One million a year of this push-on terminal carry 15 A out of the underside of a panel switch, two to each switch. It seats against a moulded floor in a channel 4.9 mm wide, and the 1.9 mm end of a rivet is spun over beneath it to a tail 4.0 mm across. The seat lies 0.7 or 2.3 mm inside the body's underside. From the rivet's axis there is 4.9 mm to the body's end on the tab's side. The tab takes standard 6.35 x 0.8 mm receptacles, which pull with 88 N and push with 96 N along it.

Brass strip, 0.8 mm thick, gives the tab its standard thickness without further work and carries the current. A progressive die makes it as an L, with the bend across the grain.

The foot is 4.7 mm wide to key in the channel, with a 2.0 mm rivet hole. The tab's middle stands 3.2 mm from the rivet, close enough that the tail backs the foot almost to the bend. At 88 N the free arm is 1.2 mm: 88 x 1.2 / 0.50 mm³ = 210 MPa, below half-hard brass's yield of about 350 MPa. The inner bend radius is 0.65 mm.

The full-width tab is 7.9 mm long and begins 3.1 mm below the seat, so it clears the underside by 0.8 mm even at the deeper seat. It has a 1.9 mm latch hole 4.4 mm from the tip. Clipped corners and faces coined at 10° lead the receptacle on.

CAD program (CadQuery, mm):

```python
"""Terminal. Origin at the rivet, on the foot's upper face; the tab hangs on the -y side."""

import math

import cadquery as cq

CORNER_R = 0.3  # of stamped outlines
TAB_T, TAB_W, TAB_L, TAB_CLIP = 0.8, 6.35, 7.9, 0.8
TAB_HOLE_D, TAB_HOLE_Z, TAB_LEAD = 1.9, 4.4, 10  # the tip's faces are coined to a lead-in of so many degrees
TERMINAL_H, NECK_W = 11.0, 4.7
TAB_OFFSET = 3.2  # from the rivet to the middle of the tab
TERMINAL_R, FOOT_END = 0.65, 2.7
RIVET_HOLE_D = 2.0

outer_r = TERMINAL_R + TAB_T
outer_y = -TAB_OFFSET - TAB_T / 2
inner_y = -TAB_OFFSET + TAB_T / 2
lead = TAB_CLIP * math.tan(math.radians(TAB_LEAD))

# The bent strip, with its coined tip
strip = (
    cq.Workplane("YZ")
    .moveTo(FOOT_END, 0)
    .lineTo(outer_y + outer_r, 0)
    .tangentArcPoint((-outer_r, -outer_r))
    .lineTo(outer_y, TAB_CLIP - TERMINAL_H)
    .lineTo(outer_y + lead, -TERMINAL_H)
    .lineTo(inner_y - lead, -TERMINAL_H)
    .lineTo(inner_y, TAB_CLIP - TERMINAL_H)
    .lineTo(inner_y, -TAB_T - TERMINAL_R)
    .tangentArcPoint((TERMINAL_R, TERMINAL_R))
    .lineTo(FOOT_END, -TAB_T)
    .close()
    .extrude(TAB_W / 2, both=True)
)

# The stamped outline: the tab with clipped corners, and the neck above it
outline = (
    cq.Workplane("XZ")
    .center(0, TAB_L / 2 - TERMINAL_H)
    .rect(TAB_W, TAB_L)
    .extrude(2 * TAB_OFFSET, both=True)
    .edges("|Y and <Z")
    .chamfer(TAB_CLIP)
    .center(0, TAB_L / 2)
    .rect(NECK_W, TAB_L)
    .extrude(2 * TAB_OFFSET, both=True)
    .edges("|Y")
    .fillet(CORNER_R)
)

tab_hole = (
    cq.Workplane("XZ", origin=(0, -TAB_OFFSET, TAB_HOLE_Z - TERMINAL_H))
    .circle(TAB_HOLE_D / 2)
    .extrude(TAB_T, both=True)
)
rivet_hole = cq.Workplane("XY").circle(RIVET_HOLE_D / 2).extrude(2 * TAB_T, both=True)

result = strip.intersect(outline).cut(tab_hole).cut(rivet_hole)
```
